This part is the housing of a lever-operated ball valve for piped gas. Distances are from the ball's centre.

- Along the gas line, hold an 18 mm ball between two M20x1 connectors whose shoulders stop 15 mm either side. Each squeezes a seal ring 23 mm across to 1.2 mm.
- Upward, take a 7 mm stem with a 9 mm foot and an 11 x 1.5 mm collar, its underside at 12.5 mm. Above it come a bearing and packing, 14.2 mm across, from 14.2 to 21.2 mm.
- An M16x1 bolt, from 27.65 mm up, loads the packing with 2.4 kN.
- Hang from a 1.5 mm bracket with a 22.5 mm hole, underside at 16 mm, under an M22x1 nut.
- Stop the lever 90 degrees apart at 3 N m. Its hub has two opposite ribs, 25 degrees wide, 17 to 21.2 mm across, from 36.5 mm up.
- Oxygen at 100 bar, 150 bar in proof.
- 1,500 a year.

The housing has to hold 150 bar, react the packing load and stop the lever. I cut it from 32 mm square bar of 316L, which suits oxygen, and electropolish it. A casting would need a pattern and could leak through pores.

The neck and stepped stem bore are turned on one axis. A ledge at 14.2 mm carries the bearing and leaves the stem's collar 0.2 mm free. The 19 mm cross bore clears the ball by 0.5 mm all round. Recesses 1.2 mm deep let the connectors stop on metal while the seal rings are squeezed.

The packing presses with at most 2.4 kN / 120 mm² = 20 MPa. Behind the neck's thread relief the wall is 3.15 mm, so it sees 20 x 7.1 / 3.15 = 45 MPa, against a yield of at least 200 MPa.

A 22 mm collar, 1 mm high, centres the bracket. Two posts of 65 degrees stand on the neck: 65 + 25 + 90 makes the half turn. At 3 N m each takes 3 / (2 x 0.0094) = 160 N.

The part in OpenSCAD (millimetres):

```openscad
// Valve body.

$fn = 96;

NECK_THREAD = [22, 1];
END_THREAD = [20, 1];
PLUG_THREAD = [16, 1];
RELIEF = 2;
PILOT_L = 1;
VALVE_L = 30;
VALVE_W = 32;
NECK_Z = 36;
RIM_D = 20.5;
RIM_H = 1.5;
POST_Z = 40.5;
POST_BORE = 17;
POST_ANGLE = 65;
END_TAP_DEPTH = 11.5;
END_SEAL_D = 23;
END_SEAL_T = 1.2;
TANG_D = 9;
STEM_COLLAR_D = 11;
STEM_COLLAR_Z = 12.5;
STEM_COLLAR_T = 1.5;
STEM_CLEAR = 0.2;
BOX_D = 14.2;
BOX_TAP_Z = 25;
NECK_THREAD_Z = VALVE_W / 2 + PILOT_L + RELIEF;
BOX_Z = STEM_COLLAR_Z + STEM_COLLAR_T + STEM_CLEAR;
HUB_D = 26;
NECK_CHAMFER = 0.75;
top = VALVE_W / 2;
eps = 0.01;

function core(thread) = thread[0] - thread[1];
function root(thread) = thread[0] - 1.5 * thread[1];

// A round feature about Z, from [diameter, height] points, closed along the axis.
module revolved(points) {
    rotate_extrude()
        polygon([
            [0, points[0][1]],
            for (p = points) [p[0] / 2, p[1]],
            [0, points[len(points) - 1][1]]
        ]);
}

// A cutter about Z that opens the face at z1.
module bore(d, z0, z1) {
    translate([0, 0, z0])
        cylinder(d = d, h = z1 - z0 + eps);
}

// A threaded hole that goes down from z, with its core drilled deeper.
module tapped(z, thread, thread_depth, depth) {
    bore(thread[0], z - thread_depth, z);
    bore(core(thread), z - depth, z);
}

// Two opposite fans about Z, each from start over the angle.
module gaps(start, angle) {
    for (turn = [0, 180])
        rotate(start + turn)
            polygon([
                [0, 0],
                for (a = [0, angle / 2, angle]) HUB_D * [cos(a), sin(a)]
            ]);
}

module neck() {
    revolved([
        [NECK_THREAD[0], top - eps],
        [NECK_THREAD[0], top + PILOT_L],  // centres the bracket
        [root(NECK_THREAD), top + PILOT_L],
        [root(NECK_THREAD), NECK_THREAD_Z],
        [NECK_THREAD[0], NECK_THREAD_Z],
        [NECK_THREAD[0], NECK_Z - RIM_H - NECK_CHAMFER],
        [RIM_D, NECK_Z - RIM_H],
        [RIM_D, POST_Z]
    ]);
}

difference() {
    union() {
        cube([VALVE_L, VALVE_W, VALVE_W], center = true);
        neck();
    }

    // Space between and beside the two posts
    translate([0, 0, NECK_Z])
        linear_extrude(POST_Z - NECK_Z + eps)
            union() {
                circle(d = POST_BORE);
                gaps(POST_ANGLE, 180 - POST_ANGLE);
            }

    // Plug thread, stuffing box and stem
    tapped(NECK_Z, PLUG_THREAD, NECK_Z - BOX_TAP_Z, NECK_Z - BOX_TAP_Z + RELIEF);
    bore(BOX_D, BOX_Z, NECK_Z);
    bore(STEM_COLLAR_D + STEM_CLEAR, STEM_COLLAR_Z, NECK_Z);
    bore(TANG_D + STEM_CLEAR, 0, NECK_Z);

    // End ports, which meet in the middle
    for (side = [-1, 1])
        rotate([0, side * 90, 0]) {
            tapped(VALVE_L / 2, END_THREAD, END_TAP_DEPTH, VALVE_L / 2 + eps);
            bore(END_SEAL_D, VALVE_L / 2 - END_SEAL_T, VALVE_L / 2);
        }
}
```
